A six-armed drone's hub clamps its arms between an upper and a lower plate, 10 mm apart. Design the plate; 600 a year, two per craft. Positions count from the hub axis, angles anticlockwise from above.

- Arms: 10 mm square tubes at 30°, 90° and so on. Each has M3 bolts at radii 31.8 and 48. Openings for wires in the arms' sides start at radius 55.
- M3 posts for boards: radius 61.5 at 54.4°, 174.4°, 294.4°; radius 48.6 at 7.1°, 127.1°, 247.1°; radius 35.4 at 43.6°, 163.6°, 283.6°.
- M3 rubber feet: radius 31.8 at 0° and 180°.
- M3 posts for a cable clamp: x 43, y ±12.5.
- Two live 6.3 mm battery leads pass through at radius 28 or less, each 3.2 mm off the 120° line.
- Load: 50 N upward on an arm at radius 254, in a hard landing.
- Bare solder joints and leads lie close by.

The load makes about 50 x 214 = 10.7 N m at an arm's bolts. Plates 12 mm apart, middle to middle, take it as some 890 N in their own plane. Over two 3 mm bolts in a 2 mm sheet that is 74 MPa of bearing pressure, which glass-epoxy stands. This sheet also insulates, so a chafed battery lead cannot short on it. A board house can drill and rout it without tooling.

The disc ends at radius 54, just short of the arms' wire openings. Three board posts stand further out, at 61.5, so 13 mm wide lobes reach out to them, with 5 mm fillets at their roots. A 34 mm centre hole runs into a 16.5 mm wide notch toward 120°, which leaves the leads 1.9 mm at each side.

All holes are 3.2 mm. Both plates carry the whole pattern, so one part serves above and below, and eleven holes of the lower one stay empty.

The model, in OpenSCAD:

```openscad
// Centre plate.

$fn = 96;

M3_CLEAR = 3.2;
ARM_ANGLES = [for (n = [0:5]) -90 - 60 * n];  // rotors 1 to 6
BAY_ANGLES = [for (a = ARM_ANGLES) a + 30];
PLATE = 2;
CENTRE_RADIUS = 54;
CENTRE_HOLE = 34;
LOBE = 13;
LEAD_NOTCH = [33.5, 16.5];
POWER_OUTSIDE = 44;
POWER_MOUNT = [34, -10];
CONTROLLER = [43, 21];
CONTROLLER_HOLE = [-6, -6.5];
BAY_PLAY = 0.25;
CONTROLLER_RADIUS = POWER_OUTSIDE + BAY_PLAY + CONTROLLER[1] / 2;
BATTERY_BAY = 3;
STACK_HOLES = 45;
ROOT_BOLTS = [STACK_HOLES / sqrt(2), 48];  // the inner bolts of the front and rear arms also carry the stack
LEAD_CLAMP_AT = 43;
LEAD_CLAMP_SPAN = 25;

function polar(radius, angle) = [radius * cos(angle), radius * sin(angle)];

function turn(point, angle) = [
    point[0] * cos(angle) - point[1] * sin(angle),
    point[0] * sin(angle) + point[1] * cos(angle)
];

function in_bay(n, point) = turn(point, BAY_ANGLES[n]);

// Odd and even controllers lie end for end in their bays.
function on_controller(n, point) =
    in_bay(n, [CONTROLLER_RADIUS, 0] + turn(point, n % 2 == 1 ? -90 : 90));

SPACER_HOLES = [for (n = [0:5]) on_controller(n, CONTROLLER_HOLE)];
POWER_HOLES = [for (n = [0:2:4]) in_bay(n, POWER_MOUNT)];
ROOT_HOLES = [for (a = ARM_ANGLES, r = ROOT_BOLTS) polar(r, a)];
LEAD_CLAMP_HOLES = [for (s = [-1, 1]) [LEAD_CLAMP_AT, s * LEAD_CLAMP_SPAN / 2]];
SIDE_FEET = [for (a = [0, 180]) polar(ROOT_BOLTS[0], a)];
CENTRE_PLATE_HOLES = concat(ROOT_HOLES, SPACER_HOLES, POWER_HOLES, SIDE_FEET, LEAD_CLAMP_HOLES);

module through(points, diameter) {
    for (p = points)
        translate(p) circle(d = diameter);
}

module outline() {
    // fillets where the lobes leave the disc
    offset(r = -5) offset(delta = 5) {
        circle(CENTRE_RADIUS, $fn = 360);
        for (n = [0:2:4])
            hull() {
                circle(d = LOBE);
                translate(SPACER_HOLES[n]) circle(d = LOBE);
            }
    }
}

module lead_notch() {
    rotate(BAY_ANGLES[BATTERY_BAY])
        translate([0, -LEAD_NOTCH[1] / 2])
            offset(r = 3) offset(delta = -3) square(LEAD_NOTCH);
}

linear_extrude(PLATE)
    difference() {
        outline();
        circle(d = CENTRE_HOLE);
        lead_notch();
        through(CENTRE_PLATE_HOLES, M3_CLEAR);
    }
```
